Left half of a toy helicopter's tail; it meets the right half at the mid-plane. Coordinates are aft and up from the floor under the rear axle.

- The front encloses a gearbox reaching 6.7 from the mid-plane. Its outline wraps circles of radius 8.5 at (0, 12.5), 8.8 at (-3.1, 21.0) and 10.6 at (-18.3, 14.6).
- Screws of 2 mm come from the right at (8.6, 23.5), through a gearbox eye ending 0.8 left of the mid-plane, and at (30, 26).
- A 2 mm hinge pin turns at (1, 37.5), between cheeks 7.2 from the mid-plane. It may carry 20 N.
- A tail rotor's pin, 2 in diameter and knurled where it is gripped, is pressed in at (57, 52.5). The rotor's bearing face is 3.0 from the mid-plane.
- A tailplane 1.6 thick is trapped at height 25.2 to 26.8, 44.5 to 53 aft. A tongue on its front edge, 2 wide across the mid-plane, reaches forward to 42.6 and keeps it from sliding out sideways.
- Visible; 200,000 a year.

Splitting the tail at the mid-plane makes every interface run sideways: the screws, hinge pin, rotor pin and tailplane slot. An ABS half can then be moulded with a straight pull and no slides.

The boom is hollow to its rear end, with a 1.2 wall. Left solid behind 41 aft, it would be up to 4.7 deep from the mid-plane, and lumps about 3 thick above and below the tailplane's slot would sink on the visible flank. A cross wall of 1.2, from 43.2 to 44.4 aft, stands ahead of the slot and is notched to hold the tailplane's tongue. The slot has no lining of its own: at its rear only 2.5 lies between it and the boom's top, which a lining and a skin of 1.2 each would fill again. Instead the tailplane is held by the slot's edges in the skin, and by a slotted rib at 48.3 to 49.2 aft that reaches the mid-plane. This rib is 0.9 thick, less than the skin, to keep its own sink mark faint. Two ribs of 1.2 cross the boom's front part and sit round the gearbox with 0.1 of room, so the gearbox steadies the tail. The front screw's boss stops at 0.8 and clamps the gearbox's eye.

The hinge lug reaches 6.9, leaving 0.3 to the cheek. Its hole is 2.2, with 1.6 to 1.7 of plastic round it. The fin is only 1.5 thick, too little to hold a pressed pin, so a boss of 5.4 brings the 1.98 hole to a length of 3.0 and forms the rotor's bearing face. Bands, rivets and panels are low relief, shaped to leave along the same pull.

The model, in FreeCAD:

```python
"""Tail left."""

import math
import FreeCAD as App
import Part
from FreeCAD import Vector

WALL = 1.2
DRAFT = 1
RIB_DRAFT = 0.6
EDGE = 0.5
PILOT_D = 1.6
BOSS_D = 4.4
PIN_TIGHT_D = 1.98
PIN_FREE_D = 2.2
LEAST_DRAFT = 0.55
CORNER_R = WALL / 2
SHUT_OFF_DRAFT = 4  # of the edges along which one half of a mould passes the other
VESTIGE_ROOM = 0.6
AXLE = (0, 12.5)
TAIL_HINGE = (1, 37.5)
TAIL_ROTOR = (57, 52.5)


def spot(point, level):
    """The point of a sketch, in space: outlines are (y, z), levels are x."""
    return Vector(level, point[0], point[1])


def box(u0, u1, v0, v1):
    return [(u0, v0), (u1, v0), (u1, v1), (u0, v1)]


def shrunk(outline, by):
    """An outline with each side moved inward."""
    turn = math.copysign(1, sum(a[0] * b[1] - b[0] * a[1] for a, b in zip(outline, outline[1:] + outline[:1])))
    out = []
    for a, p, b in zip(outline[-1:] + outline[:-1], outline, outline[1:] + outline[:1]):
        m, n = (Vector(s[1] - t[1], t[0] - s[0], 0).normalize() * turn for s, t in ((a, p), (p, b)))
        step = (m + n) * (by / (1 + m.dot(n)))
        out.append((p[0] + step.x, p[1] + step.y, *(r - by for r in p[2:])))
    return out


def sketch(outline, level):
    """A wire from its corners; a corner's third figure is its radius."""
    corners = []
    for a, p, b in zip(outline[-1:] + outline[:-1], outline, outline[1:] + outline[:1]):
        corner = spot(p, level)
        if len(p) > 2:
            m = (spot(a, level) - corner).normalize()
            n = (spot(b, level) - corner).normalize()
            half_angle = m.getAngle(n) / 2
            reach = p[2] / math.tan(half_angle)
            inward = (m + n).normalize()
            middle = corner + inward * (p[2] / math.sin(half_angle) - p[2])
            corners.append([corner + m * reach, middle, corner + n * reach])
        else:
            corners.append([corner])
    edges = []
    for c, d in zip(corners, corners[1:] + corners[:1]):
        if len(c) == 3:
            edges.append(Part.Arc(*c).toShape())
        edges.append(Part.LineSegment(c[-1], d[0]).toShape())
    return Part.Wire(edges)


def pad(outline, start, end, draft=0):
    """Extrudes an outline from start to end, narrowing by the draft."""
    base = sketch(outline, start)
    if not draft:
        return Part.Face(base).extrude(Vector(end - start, 0, 0))
    tip = sketch(shrunk(outline, abs(end - start) * math.tan(math.radians(draft))), end)
    return Part.makeLoft([base, tip], True, True)


def boss(centre, d, start, end, draft=0):
    """A round boss or hole from start to end, narrowing by the draft."""
    high = abs(end - start)
    base, way = spot(centre, start), Vector(math.copysign(1, end - start), 0, 0)
    if not draft:
        return Part.makeCylinder(d / 2, high, base, way)
    narrow = d / 2 - high * math.tan(math.radians(draft))
    return Part.makeCone(d / 2, narrow, high, base, way)


def pilot(centre, start, end):
    """The cored hole in which a screw cuts its thread."""
    return boss(centre, PILOT_D + abs(end - start) * math.tan(math.radians(LEAST_DRAFT)), start, end, LEAST_DRAFT)


def facets(corners):
    """A point and the outward normal of each facet of the convex body over the corners and their mirror images."""
    points = [Vector(*c) for c in corners] + [Vector(-x, y, z) for x, y, z in corners if x]
    found = {}
    for i in range(len(points)):
        for j in range(i):
            for k in range(j):
                out = (points[j] - points[i]).cross(points[k] - points[i])
                if out.Length < 1e-6:
                    continue
                out.normalize()
                heights = [out.dot(p - points[i]) for p in points]
                if max(heights) > 1e-6:
                    if min(heights) < -1e-6:
                        continue
                    out = out * -1
                on = tuple(n for n, h in enumerate(heights) if abs(h) < 1e-6)
                if on not in found:
                    found[on] = out
    faces = []
    for on, out in found.items():
        ring = [points[n] for n in on]
        centre = Vector(0, 0, 0)
        for p in ring:
            centre = centre + p * (1 / len(ring))
        u = (ring[0] - centre).normalize()
        v = out.cross(u)
        ring.sort(key=lambda p: math.atan2((p - centre).dot(v), (p - centre).dot(u)))
        area = Part.Face(Part.makePolygon(ring + ring[:1])).Area
        faces.append((area, centre, out))
    # Of facets that are nearly parallel only the largest stays, with its mirror image
    done = []
    for area, centre, out in sorted(faces, key=lambda f: -round(f[0], 4)):
        if all(out.dot(n) < 0.997 or abs(out.x + n.x) < 1e-6 < abs(n.x) for c, n in done):
            done.append((centre, out))
    return done


def faceted(wall=0, edge=0):
    """The faceted body of the boom, with edges of that radius; with wall, the room inside."""
    body = Part.makeBox(40.4, 84.5, 37.1, Vector(-20.2, -18, 7.4))
    for centre, out in BOOM_FACETS:
        body = body.cut(Part.makeCylinder(200, 200, centre - out * (wall + edge), out))
    body = body.Solids[0]
    return body.makeOffsetShape(edge, 1e-4, inter=True, join=0) if edge else body


def relief(height, outline, start, end):
    """A raised panel that follows the faceted body; its sides run along the mould's pull."""
    return pad(outline, start, end).common(faceted(-height))


def pocket(y0, y1, z0, z1, end, radius):
    """The room inside a rectangle, down to the wall of the faceted body, with draft and with its corners rounded."""
    y0, y1, z0, z1 = y0 + radius, y1 - radius, z0 + radius, z1 - radius
    n = end * math.tan(math.radians(RIB_DRAFT))
    core = Part.makeWedge(z0, 0, y0, y0 + n, z0 + n, z1, end, y1, y1 - n, z1 - n)
    core.rotate(Vector(0, 0, 0), Vector(1, 1, 1), 240)  # the wedge's y becomes x, its x becomes z and its z becomes y
    core = core.common(faceted(WALL + radius)).Solids[0]
    return core.makeOffsetShape(radius, 1e-4, inter=True, join=0)


MODULE = 0.5
MESHES = [(26, 10), (27, 10), (28, 8)]  # teeth of the gearbox's wheels and pinions, which set the distances between its shafts
SHAFT_ANGLES = [110, 228, 177]  # from each shaft to the next, about x from +y
SHAFTS = [AXLE]
for (wheel, pinion), angle in zip(MESHES, SHAFT_ANGLES):
    apart = MODULE * (wheel + pinion) / 2
    SHAFTS.append((SHAFTS[-1][0] + apart * math.cos(math.radians(angle)), SHAFTS[-1][1] + apart * math.sin(math.radians(angle))))
CASE_X = 6.7
PARTITION_X = (-1.9, -0.8)
CASE_RADII = [8.5, 8.8, 8.8, 10.6]
CASE_EYE = (8.6, 23.5)
EAR_T = 1.6


def case_outline(level, less=0):
    """The band round the four shafts' circles."""
    circles = [(spot(c, level), r - less) for c, r in zip(SHAFTS, CASE_RADII)]
    circles = [circles[k] for k in (0, 1, 3)]
    normals = []
    for (a, r), (b, s) in zip(circles, circles[1:] + circles[:1]):
        normals.append(math.atan2((b - a).z, (b - a).y) - math.acos((r - s) / (b - a).Length))

    def on(k, a):
        centre, r = circles[k % 3]
        return centre + Vector(0, math.cos(a), math.sin(a)) * r

    edges = []
    for k, a in enumerate(normals):
        before = normals[k - 1]
        middle = before + (a - before) % (2 * math.pi) / 2
        edges.append(Part.Arc(on(k, before), on(k, middle), on(k, a)).toShape())
        edges.append(Part.LineSegment(on(k, a), on(k + 1, a)).toShape())
    return Part.Wire(edges)


def case_body(start, end, less=0, draft=DRAFT):
    narrow = abs(end - start) * math.tan(math.radians(draft))
    return Part.makeLoft([case_outline(start, less), case_outline(end, less + narrow)], True, True)


BOOM = [(0, -8, 17.6), (8.6, -7.8, 18), (10.2, -7.7, 26.5), (6, -7.9, 34.2), (0, -8, 34.5),
        (0, 6, 34.4), (0, 6, 17.4), (8.2, 6, 17.8), (9.6, 6, 26.3), (5.4, 6, 34), (0, 38, 32.2), (2.4, 38, 31.9), (4.8, 38, 26.4), (3.2, 38, 20.6),
        (0, 50, 21.6), (2, 50, 21.8), (0, 56.5, 25), (1.9, 56.3, 25.2), (2.6, 56.2, 26.6), (1.8, 56.3, 28.6), (0, 56.5, 28.8)]
BOOM_FACETS = facets(BOOM)
FIN = [(34.5, 30.5), (40.5, 35.5, 10), (52.4, 56, 1.5), (61.2, 56, 1.5), (56.6, 39), (55.2, 30), (55.8, 27), (44, 27)]
KEEL_FIN = [(32, 22), (37.5, 15.5), (41, 9.5, 1.5), (45, 9.5, 1.5), (49.5, 23)]
TAIL_BORDER = [(-3.4, 27.4), (-0.8, 20.4), (5, 20.4), (5, 21.4), (0, 21.4), (-2.2, 27.4)]
SADDLE = [(38.6, 35), (38.6, 29), (40, 27.9), (55, 27.9), (55, 35)]
TAIL_SCREWS, TAIL_BAYS = [CASE_EYE, (30, 26)], [(-10, -5.1), (-3.9, 2), (3.2, 43.2), (44.4, 48.3), (49.2, 60)]
TAIL_SKIN = [(-10, 10), (12, 10), (12, 20.6), (-6, 20.6), (-6, 40), (-10, 40)]  # front wall and floor, whose edges lean away from the gearbox
TAIL_LUG_X, TAIL_LUG_R, TAIL_BOSS_X = 6.9, 2.8, 3
TAILPLANE_Z, TAILPLANE_ROOT = (25.2, 26.8), (44.5, 53)
TAILPLANE = [(1, 42.6), (1, TAILPLANE_ROOT[0]), (5, TAILPLANE_ROOT[0]), (22.5, 47.2, 2), (22.5, 52.2, 2), (5, TAILPLANE_ROOT[1])]


def tail_half():
    half = faceted(edge=EDGE).common(Part.makeBox(30, 100, 60, Vector(0, -20, 0)))
    pieces = [pad(FIN, 0, 1.5, 20), pad(KEEL_FIN, 0, 1.4, 25)]
    # Spine with its beacon and two bands, front border, blister, saddle of the fin, rib of the keel fin, two rows of rivets
    pieces.append(pad([(8, 33), (9, 34.9), (29, 33.6), (30, 31.5)], 0, 1.6, 8))
    pieces.append(pad([(9.6, 34), (9.8, 35.9, 0.9), (12.8, 35.7, 0.9), (13, 34)], 0, 1.3, 12))
    for y in (27.6, 30.6):
        pieces.append(relief(0.35, box(y, y + 1.2, 30.8, 36), 0, 12))
    pieces.append(relief(0.3, TAIL_BORDER, 5, 12))
    pieces.append(relief(0.5, [(y, z, 2.1) for y, z in box(6.4, 11.4, 23.4, 28)], 5, 12))
    pieces.append(relief(0.3, SADDLE, 0, 12))
    pieces.append(pad([(39.2, 14.8), (45.9, 15.8), (46.2, 16.8), (38.6, 15.8)], 1.2, 1.7, 20))
    for k in range(6):
        y = 8.5 + 3.6 * k
        pieces.append(relief(0.3, [(y, z, 0.35) for y, z in box(y, y + 1.9, 29.4, 30.2)], 3, 12))
    for k in range(4):
        y = 17 + 3.6 * k
        pieces.append(relief(0.2, [(y, z, 0.35) for y, z in box(y, y + 0.8, 24.4, 25.2)], 3, 12))
    # Lug of the canopy's hinge
    y, z = TAIL_HINGE
    pieces.append(pad([(y - TAIL_LUG_R, 33), (y - TAIL_LUG_R, z + TAIL_LUG_R, TAIL_LUG_R - 0.05), (y + TAIL_LUG_R, z + TAIL_LUG_R, TAIL_LUG_R - 0.05), (y + TAIL_LUG_R, 33)], 0, TAIL_LUG_X, DRAFT))
    for piece in pieces:
        half = half.fuse(piece).removeSplitter()
    half = half.cut(boss(TAIL_HINGE, PIN_FREE_D, 0, TAIL_LUG_X))
    # Five rounded bays, between which two ribs sit on the gearbox, a wall holds the tailplane's tongue and a thin rib the tailplane;
    # ways for gearbox and tailplane
    rooms = [pocket(*bay, 10, 40, 12, CORNER_R) for bay in TAIL_BAYS]
    rooms.append(case_body(0, CASE_X + 0.2, -0.1, 0.5))
    rooms.append(case_body(0, CASE_X + 0.2, -0.6, SHUT_OFF_DRAFT).common(pad(TAIL_SKIN, 0, 12, DRAFT)))
    rooms.append(pad(box(TAILPLANE_ROOT[0] - 0.08, TAILPLANE_ROOT[1] + 0.08, TAILPLANE_Z[0] - 0.08, TAILPLANE_Z[1] + 0.08), 0, 6, RIB_DRAFT))
    rooms.append(pad(box(TAILPLANE[0][1] - VESTIGE_ROOM, TAILPLANE_ROOT[0] + 1, TAILPLANE_Z[0] - 0.08, TAILPLANE_Z[1] + 0.08), 0, TAILPLANE[0][0] + 0.05, RIB_DRAFT))
    for room in rooms:
        half = half.cut(room).removeSplitter()
    return half


tail = tail_half()
# Screw bosses
for at, start in zip(TAIL_SCREWS, (PARTITION_X[1] + EAR_T, 0)):
    tail = tail.fuse(boss(at, BOSS_D, 12, start, DRAFT).common(faceted(0.5))).removeSplitter()
for at, end in zip(TAIL_SCREWS, (6, 4.75)):
    tail = tail.cut(pilot(at, 0, end))
tail = tail.fuse(boss(TAIL_ROTOR, 5.4, 1, TAIL_BOSS_X, 5)).removeSplitter()
tail = tail.cut(boss(TAIL_ROTOR, PIN_TIGHT_D, 0, TAIL_BOSS_X)).removeSplitter()

result = tail
Part.show(result)
```
